- White lower body of a restaurant robot, 600 a year; wiped daily, kicked often.
- Datum: floor, robot's centre; x right, y forward.
- It is lowered over the finished base. A sensor mast 92 mm wide, reaching y 343, stays standing through its top. So do six posts, within x ±148 and y −214 to 208.
- It rests on eight pillars, 16 mm across, tops at 182.5: x ±186, y ±150; x ±66, y −309; x ±78, y 309. M6 studs pass down through the skirt into the pillars.
- Side screws M4 at y ±167, 98 high.
- Wheels reach x ±228, their tyres ±227. The tyres are 170 high, with edges rounded by 8 mm, and rise 8 mm over bumps.
- Rear: bars 64 and 62 x 6 mm at 128 and 93 high, and a receiver 34 x 6 mm at 80.5, all with faces at y −362.5.
- Front: a camera at 150 high needs a 110 x 26 mm view. A bumper, 20 mm high from 91 up, projects through the wall across the nose, out to x ±209.
- Room: 500 x 760 mm, from 70 to 190 high.

A ring this large would need a costly mould for 600 a year, so it is vacuum formed in ABS over a simple tool, and the openings are routed afterwards. The wall is 2.5 mm.

Forming sets the shape. The sides lean 3° to leave the tool, and the corners have 100 mm radii. At its foot the skirt is 482 x 728 mm, which leaves about 7 mm at the tyres' upper edge.

The top is open, 350 x 596 mm, with a bay 104 mm wide reaching y 349. So it drops past the mast 5 mm too far back, then slides forward over the rear bars. The rim rests on the pillars. Its holes are 7.5 mm for M6 studs, to take up forming errors.

The upper bar's slot gives it 1.5 mm at the ends and 0.8 mm above and below. The lower bar and the receiver share one notch, 65 mm wide, from the foot up to 96.8 high, which gives that bar the same at its ends and above. With a slot of its own, the receiver would have a strip under it only 3.7 mm high and 37 mm long: at 40 MPa that yields under about 33 N, so a kick would break it, and the 4.9 mm strip above would be little better. Between the notch and the upper slot, 27.4 mm of wall is left. The front window is 112 x 28 mm. A notch 426 mm wide clears the bumper by 2 mm above. Four 5.5 mm side holes take the M4 screws.

The part in CadQuery (millimetres):

```python
"""Skirt."""

import math
import cadquery as cq

SIDES = (-1, 1)
CLEAR = {3: 3.4, 4: 4.5, 5: 5.5, 6: 6.6, 8: 9, 10: 10.5}  # clearance holes by thread


def four(x, y):
    """The four corners of a pattern that is symmetric both ways."""
    return [(i * x, j * y) for j in SIDES for i in SIDES]


def tan(degrees):
    return math.tan(math.radians(degrees))


CASTOR_H = 87
PLATE_T = 4
PLATE_TOP = CASTOR_H + PLATE_T
SHELL_T = 2.5
SHELL_DRAFT = 3
SHELL_EDGE = 6
SKIRT_W, SKIRT_L, SKIRT_R, SKIRT_Z, SKIRT_TOP = 482, 728, 100, 73, 185
OPENING_W, OPENING_L, OPENING_R = 350, 596, 40  # in the skirt's top
PILLARS = four(186, 150) + [(i * x, y) for x, y in ((66, -309), (78, 309)) for i in SIDES]
PILLAR_HOLE = 7.5
SKIRT_SCREW_Y, SKIRT_SCREW_Z = 167, 98
CONTACT_Z = (128, 93)
CONTACT_L = (64, 62)
CONTACT_H = 6
CAMERA_H = 25
CAMERA_Z = 150
WINDOW_W = 112
WINDOW_H = 28
WINDOW_R = 8
MAST_W = 92
MAST_Y = 322
BUMPER_H = 20
NOTCH_W, NOTCH_TOP, NOTCH_R = 426, PLATE_TOP + BUMPER_H + 2, 3  # in the skirt's front


def rounded(w, l, r):
    """A rectangle with rounded corners."""
    return cq.Sketch().rect(w, l).vertices().fillet(r)


def hood(w, l, r, z, top, draft, edge, inset=0, below=0):
    """A drafted solid, w x l at the height z, with a rounded top edge. With an inset it is the room inside a wall of that thickness; it runs on below z by below."""
    less = inset / math.cos(math.radians(draft)) - below * tan(draft)
    return (
        cq.Workplane("XY", origin=(0, 0, z - below))
        .placeSketch(rounded(w - 2 * less, l - 2 * less, r - less))
        .extrude(top - inset - z + below, taper=draft)
        .faces(">Z")
        .edges()
        .fillet(edge - inset)
    )


def skirt_body(inset=0, below=0):
    return hood(SKIRT_W, SKIRT_L, SKIRT_R, SKIRT_Z, SKIRT_TOP, SHELL_DRAFT, SHELL_EDGE, inset, below)


def skirt_opening():
    top = cq.Workplane("XY", origin=(0, 0, SKIRT_TOP))
    opening = top.placeSketch(rounded(OPENING_W, OPENING_L, OPENING_R)).extrude(-SHELL_T)
    bay = (  # the bay round the sensor mast
        cq.Workplane("XY", origin=(0, OPENING_L / 2, SKIRT_TOP))
        .placeSketch(rounded(MAST_W + 12, 2 * (MAST_Y + CAMERA_H + 2) - OPENING_L, 6))
        .extrude(-SHELL_T)
    )
    return opening.union(bay)


def wall_opening(w, h, r, z, length):
    """A rounded opening centred at the height z, running to the back, or to the front with a negative length."""
    return cq.Workplane("XZ", origin=(0, 0, z)).placeSketch(rounded(w, h, r)).extrude(length)


def skirt_slots():
    """Seen from behind: the upper contact's slot, and the notch that the lower contact and the dock's receiver share."""
    notch_top = CONTACT_Z[1] + CONTACT_H / 2 + 0.8
    slot = wall_opening(CONTACT_L[0] + 3, CONTACT_H + 1.6, 2, CONTACT_Z[0], SKIRT_L)
    # open at the foot, as a strip under the receiver would break
    notch = wall_opening(CONTACT_L[1] + 3, notch_top, 2, notch_top / 2, SKIRT_L)
    return slot.union(notch)


skirt = (
    skirt_body()
    .cut(skirt_body(SHELL_T, 1))
    .cut(skirt_opening())
    .cut(skirt_slots())
    .cut(wall_opening(WINDOW_W, WINDOW_H, WINDOW_R, CAMERA_Z, -SKIRT_L))
    .cut(wall_opening(NOTCH_W, NOTCH_TOP, NOTCH_R, NOTCH_TOP / 2, -SKIRT_L))  # the notch over the bumper
    .cut(cq.Workplane("XY").pushPoints(PILLARS).circle(PILLAR_HOLE / 2).extrude(1000))
)

# screw holes, square to the drafted side walls
screw_x = SKIRT_W / 2 - (SKIRT_SCREW_Z - SKIRT_Z) * tan(SHELL_DRAFT)
for i in SIDES:
    wall = cq.Plane(
        origin=(i * screw_x, 0, SKIRT_SCREW_Z),
        xDir=(0, 1, 0),
        normal=(i, 0, tan(SHELL_DRAFT)),
    )
    skirt = skirt.cut(
        cq.Workplane(wall)
        .pushPoints([(j * SKIRT_SCREW_Y, 0) for j in SIDES])
        .circle(CLEAR[5] / 2)
        .extrude(2 * SHELL_T, both=True)
    )

result = skirt
```
